Two 6002 ball bearings carry a crank shaft in a shaker, and the shaft is pressed through both from above while an anvil supports the lower inner ring. Without a support between the inner rings, the force would pass through the balls.
- Datum: shaft axis; z = 0 at the lower bearing's upper face.
- The outer rings are held 19 mm apart by a spacer with a 28 mm bore.
- The shaft is 15 mm across. A sprung pilot centres the support before the shaft arrives.
- The inner rings' side faces reach from 15 to about 20 mm in diameter; the bearing seals begin outside them and must not be touched.
- Allow for a press force of 2 kN. In service the support turns with the shaft, at up to 550 rpm.
- One support per crank and five cranks in a shaker: 2,000 a year.

A plain tube between the inner rings carries the press force straight to the anvil. Its length is the critical size: 19 mm, the same as the spacer between the outer rings. If it were shorter, the upper balls would take the force before the gap closed; if longer, it would push the inner rings apart and load the balls for good.

The bore is 15.5 mm, so the 15 mm shaft passes with 0.25 mm all round. The outside is 19 mm, which keeps the ends on the inner rings' faces and off the seals, and leaves 4.5 mm to the spacer.

The wall is then 1.75 mm, with a section of π/4 × (19² − 15.5²) = 95 mm². At 2 kN that is 21 MPa, low for stainless 303. This steel turns well, so the sleeve is drilled and parted from bar. Parting alone leaves burrs and a length good to about 0.1 mm, while the bearings have only a few hundredths of play along the shaft. Both ends are therefore faced square and deburred, and the length is held within 0.02 mm of the spacer's.

CAD program (build123d, mm):

```python
"""Distance sleeve."""

from build123d import *

BORE = 15
SPACER_H = 19
SHOULDER_D = 19
SLEEVE_D, SLEEVE_BORE = SHOULDER_D, BORE + 0.5  # between the inner rings: it takes the press force past the balls to the anvil


def turned(*points):
    """A solid of revolution about z from its (radius, z) outline."""
    with BuildPart() as piece:
        with BuildSketch(Plane.XZ):
            Polygon(*points, align=None)
        revolve(axis=Axis.Z)
    return piece.part.solid()


outer = SLEEVE_D
inner = SLEEVE_BORE
length = SPACER_H

result = turned((inner / 2, 0), (outer / 2, 0), (outer / 2, length), (inner / 2, length))
```
